Two rod guides sit in the open head of an aluminium twin cylinder. Something has to hold them and their rod seals down.

- Datum: midway between the column's two M3 threads, on its top face, y to the rear. The guides are at (±11, −7), 10.46 mm across and flush with the face.
- A 6 mm rod slides through each. Round it lies a seal flange 8.96 mm across, to be held down, from which a wiper lip 6.96 mm across stands up 1 mm and must stay free.
- M3 threads, 7.5 mm deep, at (±4.5, 0).
- Each guide pushes up with at most 35 N.
- A moving yoke comes down to 2 mm above the face. Over each thread it has a recess 6.5 mm across with 2.5 mm of free depth.
- The part stands in pool water, bolted to hard-anodised aluminium. Sixty are needed yearly.

With 2 mm under the yoke, a flat plate of 1.5 mm is what fits, and it leaves 0.5 mm of air. It is laser-cut from 6061-T6 and hard anodised, so it forms no cell with the column.

An 11 mm lobe covers each 10.46 mm guide. The 7.4 mm hole lets the 6.96 mm wiper lip through and still overlaps the seal's flange by about 0.8 mm all round. That holds only while the cover lies central: the lip has 0.22 mm of room, but the play of 0.2 mm round each screw lets the cover turn until a lobe's hole is nearly 0.6 mm off. So two turned sleeves, slipped over the raised rods before the yoke goes on, centre it while its screws are tightened: bore 6 mm, with a spigot 7.3 mm across that enters the hole by 0.4 mm and stops 0.1 mm above the lip. They bring each hole to within 0.1 mm of its rod's axis, and come off once the screws are tight. They are an assembly tool, and one pair serves for every cover.

Two M3 button screws between the lobes are enough, and their heads run into the yoke's recesses. Each lobe's centre lies 9.6 mm from its screw. Taking that whole lever on an 11 mm wide strip gives 35 × 9.6 / (11 × 1.5² / 6) = 81 MPa, well under the alloy's yield of 276.

The inside corners beside the lobes have a radius of 2.1 mm.

The model, in FreeCAD:

```python
"""Cover."""

import FreeCAD as App
import Part
from FreeCAD import Vector

CLEAR = {3: 3.4, 4: 4.5}  # ISO 273 medium clearance holes
CORNER_R = 2.1  # inside corners beside the lobes
COLUMN_W = 30
ROD_PITCH, ROD_Y = 22, -7
ROD_AXES = [(side * ROD_PITCH / 2, ROD_Y) for side in (-1, 1)]
COVER_T, COVER_HOLE_D = 1.5, 7.4  # sleeves on the rods centre these holes while the screws are tightened
LOBE_D = 11
HEAD_REAR = 7
YOKE_FRONT = -4.5  # front edge between the lobes; the yoke above has the same outline
HEAD_SCREWS = [(side * 4.5, 0) for side in (-1, 1)]  # over the column's M3 threads
PLATE_R = 0.5
Z = Vector(0, 0, 1)


def upright_edges(shape, y_min, y_max):
    return [e for e in shape.Edges
            if e.BoundBox.ZLength > COVER_T / 2 and y_min < e.CenterOfMass.y < y_max]


def hole(x, y, diameter):
    return Part.makeCylinder(diameter / 2, COVER_T + 2, Vector(x, y, -1))


cover = Part.makeBox(COLUMN_W, HEAD_REAR - YOKE_FRONT, COVER_T, Vector(-COLUMN_W / 2, YOKE_FRONT, 0))
lobes = []
for x, y in ROD_AXES:
    lobe = Part.makeCylinder(LOBE_D / 2, COVER_T, Vector(x, y, 0))
    lobes.append(lobe.rotated(Vector(x, y, 0), Z, 90))  # seam inside the plate
cover = cover.multiFuse(lobes).removeSplitter()

cover = cover.makeFillet(CORNER_R, upright_edges(cover, (ROD_Y + YOKE_FRONT) / 2, 0))
cover = cover.makeFillet(PLATE_R, upright_edges(cover, HEAD_REAR - 0.01, HEAD_REAR + 0.01))

for x, y in ROD_AXES:
    cover = cover.cut(hole(x, y, COVER_HOLE_D))
for x, y in HEAD_SCREWS:
    cover = cover.cut(hole(x, y, CLEAR[3]))

result = cover
Part.show(result)
```
